A motor beside a robot's base axis drives the hollow input of a reducer through a pair of spur gears. Design the large gear. Heights are in mm above the reducer's input flange, on its axis.

- Input flange: centring bore Ø68, six M5 threads on Ø85.
- Pinion: module 2, 22 teeth, axis 108 away, teeth from −1 to 21.
- Steadying ball bearing, 70 x 90 x 10, from 23 to 33; its inner ring turns with the gear.
- A fixed cable sleeve of Ø60 passes through the middle.
- Room: Ø186, with a ceiling at 23 round the bearing.
- Peak torque at the pinion 17 N m; the motor runs at 3,000 rpm and reverses constantly. Play in the mesh shows at the robot's tool.
- Runs in grease. 300 a year.

The centre distance fixes the tooth count: 2 × 108 / 2 − 22 = 86 teeth, with a tip diameter of 176 mm inside the Ø186 room. The gear runs at about 770 rpm and passes 17 × 86/22 = 66 N m at the peak, reversing, so it is 42CrMo4, turned, hobbed and tooth-hardened. Flanks, spigot and bearing seat are ground afterwards to run true with each other. The teeth are thinned by only 0.04 mm each to keep the play small.

The teeth are 18 mm wide, and the pinion overlaps them at both ends. A 3 mm spigot centres the gear in the flange. The M5 heads sit in 6 mm counterbores; on top of the gear they would reach the ceiling.

Above the teeth, a Ø73 shoulder sets the bearing's height and a Ø70.01 seat presses into its inner ring. The Ø62 bore clears the fixed sleeve by 1 mm all round.

CAD program (CadQuery, mm):

```python
"""J1 centre gear. z = 0 is the spigot's end; the face of the reducer's input flange is at z = 3."""

from math import acos, cos, degrees, pi, radians, sin, tan
import cadquery as cq

PLAY = 0.04
PRESS = 0.01  # on the seat of the ball bearing's inner ring: k5
LEAD = 0.5  # lead-in chamfers


def polar(r, angle):
    return r * cos(radians(angle)), r * sin(radians(angle))


module, teeth, z0, z1 = 2, 86, 3, 21
backlash = 0.04  # off each tooth, so twice this in a mesh; the flanks are ground after hardening

J1_BEARING = (70, 90, 10)
J1_INPUT_BORE = 68

spigot_r = (J1_INPUT_BORE - PLAY) / 2
wheel_r = module * (teeth + 2) / 2
shoulder_r, shoulder_z = 73 / 2, 26
seat_r = (J1_BEARING[0] + PRESS) / 2
bore_r, length = 62 / 2, 36

gear = (
    cq.Workplane("XZ")
    .polyline([
        (spigot_r - LEAD, 0), (spigot_r, LEAD), (spigot_r, z0),
        (wheel_r - LEAD, z0), (wheel_r, z0 + LEAD), (wheel_r, z1 - LEAD), (wheel_r - LEAD, z1),
        (shoulder_r, z1), (shoulder_r, shoulder_z - LEAD), (shoulder_r - LEAD, shoulder_z),
        (seat_r, shoulder_z), (seat_r, length - LEAD), (seat_r - LEAD, length),
        (bore_r + LEAD, length), (bore_r, length - LEAD), (bore_r, LEAD), (bore_r + LEAD, 0),
    ])
    .close()
    .revolve(360, (0, 0, 0), (0, 1, 0))
)

gear = (
    gear.copyWorkplane(cq.Workplane("XY", origin=(0, 0, z1)))
    .polarArray(85 / 2, 0, 360, 6)
    .cboreHole(5.5, 9.5, 6)
)

# Involute teeth of 20 degrees, with a tooth on +x.
pitch_r = module * teeth / 2
base, root, tip = pitch_r * cos(radians(20)), pitch_r - 1.25 * module, wheel_r + 0.1


def flank(r, side):
    roll = acos(min(base / r, 1))
    tooth = (pi * module / 2 - backlash) / (2 * pitch_r) + tan(radians(20)) - radians(20) - tan(roll) + roll
    return polar(r, side * (180 / teeth - degrees(tooth)))


middle = (root + tip) / 2
gap = (
    cq.Workplane("XY", origin=(0, 0, z0))
    .moveTo(*flank(root, -1))
    .threePointArc(flank(middle, -1), flank(tip, -1))
    .threePointArc((tip, 0), flank(tip, 1))
    .threePointArc(flank(middle, 1), flank(root, 1))
    .close()
    .extrude(z1 - z0)
    .val()
)
gaps = (
    cq.Workplane("XY")
    .polarArray(0, 180 / teeth, 360, teeth)
    .eachpoint(lambda place: gap.moved(place))
)

result = gear.cut(gaps)
```
